- The front half of a round cleaning robot must feel a touch and pass it to two levers. This part is that moving front.
- Datum: the robot's upright axis and the floor; angles from straight ahead.
- Motion: 4 mm back, 2.2 mm to each side. The fixed rear shell starts at the centre line.
- Above: a fixed ledge at height 81.0, out to radius 148.
- Below: a strip with its top face at 22.4, held by six 2.2 mm screws at radius 158, at ±16.3°, ±51.4° and ±84.6°.
- Outside: a window band 1.2 thick and 28 high, outer radius 162.1, centred at 50.75, to ±84°; a rubber band 2 thick and 9 high, outer radius 163.6, centred at 32, to ±79°.
- Inside: levers touch it at ±24.5°, heights 32 to 40. Six sensors, heights 46 to 56, look out at ±12°, ±34° and ±56°, with their lenses centred at 52.
- Load: 3.9 kg at 0.28 m/s, 0.15 J.
- 50,000 a year.

A blow of 0.15 J many times a day calls for a tough skin, so this is one PC-ABS moulding with a 3 mm wall, 162.5 in radius at its foot. Its inner face leans 0.9° so that its foot leaves the core.

It stops 5 mm ahead of the centre line, which leaves 1 mm to the rear shell after the full 4 mm stroke. A lip at the top reaches in to radius 145.5 and passes 0.2 mm above the fixed ledge, so the gap stays covered as the bumper moves.

The window and the rubber band lie in shallow recesses that locate them. Behind the window the wall is still 1.6 mm at its thinnest. Six openings pass through it for the sensors. All of them draw straight forward, so one front slide forms recesses and openings together.

Six screw bosses of 4.8 mm merge into the foot of the wall. They end at height 30 and widen upward, so the core forms them and the foot of the wall, and draws down. A rear slide forms the ends and the inside above 30, and draws straight back over the bosses.

That slide must pass under the lip, so the underside of the crown falls from 81.2 at radius 150 to 81.1 near radius 156. If it rose to 81.4 there, the slide would be caught by 0.2 mm. At full stroke radius 152 stands over the ledge's edge, and the fall leaves 0.17 mm between them.

The part in build123d (millimetres):

```python
"""Bumper."""

import math
from build123d import *

DRAFT = 0.6  # degrees, on ribs, posts and hidden walls
SMALL_PILOT = 1.75
SMALL_BOSS = 4.8
SIDES = (1, -1)  # left, right
BODY_R = 162.5
TOP_Z = 83.5
BUMPER_END_Y = -5
BUMPER_Z, BUMPER_WALL, BUMPER_DRAFT, CROWN_Z = 22.4, 3, 0.9, 85.7
LIP_Z, LIP_R = 81.2, 145.5
WINDOW_Z, WINDOW_H, WINDOW_R, WINDOW_T, WINDOW_ANGLE = 50.75, 28, 162.1, 1.2, 84
BUFFER_Z, BUFFER_H, BUFFER_R, BUFFER_T, BUFFER_ANGLE = 32, 9, 163.6, 2, 79
STRIP_SCREW_R, STRIP_ANGLES = 158, (16.3, 51.4, 84.6)  # degrees from the front
STRIP_BOSS_TOP = 30
EYE_WINDOWS, EYE_Z0, EYE_Z1, EYE_LAND_Y = [(20, 41), (79, 101), (125, 140)], 46, 58, -79


def polar(r, angle, centre=(0, 0)):
    return centre[0] + r * math.cos(math.radians(angle)), centre[1] + r * math.sin(math.radians(angle))


def ahead(r, angle):
    """A place so many degrees to the left of straight ahead."""
    return polar(r, angle - 90)


def lean(height, angle=DRAFT):
    return abs(height) * math.tan(math.radians(angle))


def pairs(places):
    return [(side * x, y) for side in SIDES for x, y in places]


def mirrored(*shapes):
    """The shapes on the left and their images on the right."""
    return [*shapes, *(shape.mirror(Plane.YZ) for shape in shapes)]


def poly(*corners):
    """A face through corners (x, y) or, rounded, (x, y, radius)."""
    spots, ends = [Vector(*c[:2]) for c in corners], []
    for k, (spot, corner) in enumerate(zip(spots, corners)):
        if len(corner) < 3 or not corner[2]:
            ends.append((spot,))
            continue
        back, on = (spots[k - 1] - spot).normalized(), (spots[(k + 1) % len(spots)] - spot).normalized()
        half = math.radians(back.get_angle(on)) / 2
        reach = corner[2] / math.tan(half)
        ends.append((spot + back * reach, spot + (back + on).normalized() * (corner[2] / math.sin(half) - corner[2]), spot + on * reach))
    edges = []
    for here, there in zip(ends, ends[1:] + ends[:1]):
        edges += [Edge.make_three_point_arc(*here)] if len(here) == 3 else []
        edges.append(Edge.make_line(here[-1], there[0]))
    face = Face(Wire(edges))
    return face if face.normal_at().Z > 0 else -face


def rect(x0, x1, y0, y1, r=0):
    return poly((x0, y0, r), (x1, y0, r), (x1, y1, r), (x0, y1, r))


def disc(at, d):
    return Face(Wire.make_circle(d / 2, Plane(origin=(*at, 0))))


def prism(outline, root, tip, draft=0):
    """The outline stands at the height root and runs to tip, narrowing by its draft."""
    solid = Solid.extrude(outline.faces()[0].moved(Pos(0, 0, root)), (0, 0, tip - root))
    if not draft:
        return solid
    return solid.draft([f for f in solid.faces() if abs(f.normal_at().Z) < 0.5], Plane((0, 0, root), z_dir=(0, 0, tip - root)), draft)


def rod(at, d, root, tip, draft=0):
    return prism(disc(at, d), root, tip, draft)


def turned(*section, start=0, end=360, at=(0, 0)):
    """A section of corners (radius, height) swept about an upright axis."""
    return Pos(*at) * Rot(0, 0, start) * Solid.revolve(Plane.XZ * poly(*section), end - start, Axis.Z)


def along_x(outline, root, tip, draft=0):
    """A prism along x from an outline in (y, z)."""
    return Plane.YZ * prism(outline, root, tip, draft)


def along_y(outline, root, tip, draft=0):
    """A prism along y from an outline in (x, z)."""
    return Plane.XZ * prism(outline, -root, -tip, draft)


def join(*solids):
    add(list(solids))


def cut(*solids):
    add(list(solids), mode=Mode.SUBTRACT)


def trim(solid):
    add(solid, mode=Mode.INTERSECT)


STRIP_SCREWS = pairs([ahead(STRIP_SCREW_R, a) for a in STRIP_ANGLES])


def bumper_r(z):
    """Radius of the bumper's inner face."""
    return BODY_R - BUMPER_WALL - lean(z - BUMPER_Z, BUMPER_DRAFT)


def band(outer_r, thickness, z, height, angle, round_ends):
    """A strip wrapped round the front."""
    inner_r, end = outer_r - thickness, angle - round_ends * math.degrees(height / 2 / outer_r)
    strip = turned((inner_r, z - height / 2), (outer_r, z - height / 2), (outer_r, z + height / 2), (inner_r, z + height / 2), start=-90 - end, end=end - 90)
    if not round_ends:
        return strip
    ring = turned((inner_r, 0), (outer_r, 0), (outer_r, 90), (inner_r, 90), start=-179, end=-1)
    return ring & Solid.fuse(turned((150, z - height / 2), (170, z - height / 2), (170, z + height / 2), (150, z + height / 2), start=-90 - end, end=end - 90),
                             *mirrored(Rot(0, 0, end - 90) * along_x(disc((0, z), height - 0.02), 150, 170)))


def eye_windows():
    """The outermost ones meet the wall at a slant; a land blunts that edge."""
    windows, (x0, x1) = [along_y(rect(x0, x1, EYE_Z0, EYE_Z1, 2), -170, -60, DRAFT) for x0, x1 in EYE_WINDOWS], EYE_WINDOWS[-1]
    return mirrored(*windows[:-1], windows[-1] + along_y(rect(x1 - 6, x1 + 1.5, EYE_Z0, EYE_Z1, 2), -170, EYE_LAND_Y, DRAFT))


def bumper_reach():
    """The bumper ends short of the rear shell, and its crown falls toward the ends."""
    return along_x(poly((-170, 0), (BUMPER_END_Y + lean(BUMPER_Z), 0), (BUMPER_END_Y - lean(TOP_Z - BUMPER_Z), TOP_Z - 0.2), (-14, TOP_Z - 0.2, 60), (-75, CROWN_Z + 1.6), (-170, CROWN_Z + 1.6)), -170, 170)


shoulder = 76.5
with BuildPart() as bumper:
    with BuildSketch(Plane.XZ):
        add(poly((bumper_r(BUMPER_Z), BUMPER_Z), (BODY_R, BUMPER_Z), (bumper_r(shoulder) + BUMPER_WALL, shoulder), (160.6, 82, 12), (157, CROWN_Z + 0.5, 3), (LIP_R, 82.8, 0.6),
                 (LIP_R, LIP_Z), (150, LIP_Z), (156, LIP_Z - 0.1, 1.5), (158.1, 79.4, 3), (bumper_r(shoulder), shoulder)))  # the underside falls outward, so that the rear slide passes under the lip
    revolve(axis=Axis.Z)
    trim(bumper_reach())
    cut(band(166, 166 - WINDOW_R + WINDOW_T, WINDOW_Z, WINDOW_H + 0.3, WINDOW_ANGLE + 0.05, True), band(166, 166 - BUFFER_R + BUFFER_T, BUFFER_Z + 0.1, BUFFER_H + 0.5, BUFFER_ANGLE + 0.05, False))
    cut(*eye_windows())
    join(*(rod(at, SMALL_BOSS, BUMPER_Z, STRIP_BOSS_TOP, -DRAFT) for at in STRIP_SCREWS))
    cut(*(rod(at, SMALL_PILOT, BUMPER_Z, STRIP_BOSS_TOP - 0.8) for at in STRIP_SCREWS))

result = bumper.part
```
